A robot's backup battery sits in a bay in the side of its base, under a moulded plastic cover that is opened once a year. The joint needs a seal that keeps out a water jet (IP65) and can be refitted by hand.

The cover's rim is 118 × 74 mm with 15 mm corners, and its skin is 2.3 mm PC-ABS, which bends easily. The cover is an open shell: between the screws it bears only with the 2.3 mm edge of this skin, and round each screw with a flat boss 10.3 mm across. The milled aluminium face opposite has an opening of 102 × 58 mm with 7 mm corners. From the rim's centre, screws stand at (±51.8, ±29.8), (±55, 0) and (0, ±33). They have 4 mm shoulders that seat on the metal, and hold the cover 1.2 mm off it. The mould's gate leaves a stub at the cover's edge, so stay 0.5 mm inside that edge. Quantity: 800 a year, plus spares.

The gap is fixed at 1.2 mm by the screws' shoulders, and the cover is thin plastic. Solid rubber would push it outward between the screws and open the joint there. Closed-cell foam seals at a much lower pressure and takes up no water, so it is the choice here.

The sheet is 2 mm thick, which gives a squeeze of 40 %. That also covers small unevenness in the moulded rim.

The outline is set back 0.6 mm from the cover's edge, clear of the gate's stub. The window matches the opening in the base, so the band is 7.4 mm wide. Between the screws the cover squeezes only the outer 1.7 mm of it (2.3 − 0.6); the rest makes room for the holes and keeps the gasket in shape. A nick in the outer edge can therefore leak, and a gasket that has one is replaced. The eight holes are 4 mm, a close fit on the shoulders: the foam seals round them, and they hold the gasket in place while the cover goes on. A steel-rule die cuts outline, window and holes in one stroke.

The model, in build123d:

```python
"""Battery gasket."""

import math
from collections import namedtuple
from build123d import *

FOAM_T, FOAM_SETBACK = 2, 0.6  # closed-cell gaskets under the moulded covers, which rubber would bow; they stay inside the rim and clear of its gate
SHOULDER = 4
CLEAR = {3: 3.4, 4: 4.5, 5: 5.5, 10: 11}
BATTERY_COVER = (118, 74, 15)
BATTERY_RIM = 8


def four(x, y):
    return [(x, y), (-x, y), (-x, -y), (x, -y)]


def above(z, x=0, y=0):
    return Plane((x, y, z), x_dir=(1, 0, 0), z_dir=(0, 0, 1))


def disc(d, x=0, y=0):
    """Outlines are circles (x, y, r), anticlockwise, with a band drawn round them; one with a negative r presses the band in."""
    return ((x, y, d / 2),)


def oblong(w, h, r, x=0, y=0):
    return tuple((x + i * (w / 2 - r), y + j * (h / 2 - r), r) for i, j in ((1, -1), (1, 1), (-1, 1), (-1, -1)))


def inset(outline, by):
    return tuple((x, y, r - by) for x, y, r in outline)


def corners(outline):
    """Each circle of an outline, with the angles at which the band meets and leaves it."""
    leaves = [math.degrees(math.atan2(y1 - y0, x1 - x0) - math.acos((r0 - r1) / math.hypot(x1 - x0, y1 - y0)))
              for (x0, y0, r0), (x1, y1, r1) in zip(outline, outline[1:] + outline[:1])]
    return [(circle, leaves[k - 1], leaves[k - 1] + (leaves[k] - leaves[k - 1]) % math.copysign(360, circle[2])) for k, circle in enumerate(outline)]


def sketch(outline):
    with BuildSketch() as shape:
        if len(outline) == 1:
            with Locations(outline[0][:2]):
                Circle(outline[0][2])
        else:
            with BuildLine():
                arcs = [CenterArc((x, y), abs(r), a + 180 * (r < 0), b - a) for (x, y, r), a, b in corners(outline)]
                for arc, following in zip(arcs, arcs[1:] + arcs[:1]):
                    Line(arc @ 1, following @ 0)
            make_face()
    return shape.sketch


Cut = namedtuple("Cut", "kind name plane sizes")
CUTS = []


def note(kind, name, plane, **sizes):
    CUTS.append(Cut(kind, name, plane, sizes))


def sheet(outline, t, windows=(), holes=()):
    """A flat blank on z = 0 with windows (outlines) and holes (diameter, points)."""
    openings = [*(disc(d, *point) for d, points in holes for point in points), *windows]
    with BuildSketch() as blank:
        add(sketch(outline))
        for opening in openings:
            add(sketch(opening), mode=Mode.SUBTRACT)
    extrude(blank.sketch, amount=t)
    note("blank", "blank", above(t), outline=outline, t=t, openings=openings)


Hatch = namedtuple("Hatch", "outline rim screws m")  # an opening's cover, its sealing band and its screws


def oblong_hatch(size, rim, m, between=False):
    """Screws in the four corners, and on large plates between them too."""
    w, h, r = size
    off = r - (r - rim / 2) / math.sqrt(2)
    middles = [((w - rim) / 2, 0), (0, (h - rim) / 2), ((rim - w) / 2, 0), (0, (rim - h) / 2)] if between else []
    return Hatch(oblong(*size), rim, (*four(w / 2 - off, h / 2 - off), *middles), m)


BATTERY_HATCH = oblong_hatch(BATTERY_COVER, BATTERY_RIM, 3, between=True)
hatch = BATTERY_HATCH
t = FOAM_T
hole = SHOULDER
setback = FOAM_SETBACK

with BuildPart() as seal:
    sheet(inset(hatch.outline, setback), t, [inset(hatch.outline, hatch.rim)], [(hole or CLEAR[hatch.m], hatch.screws)])

result = seal.part
```
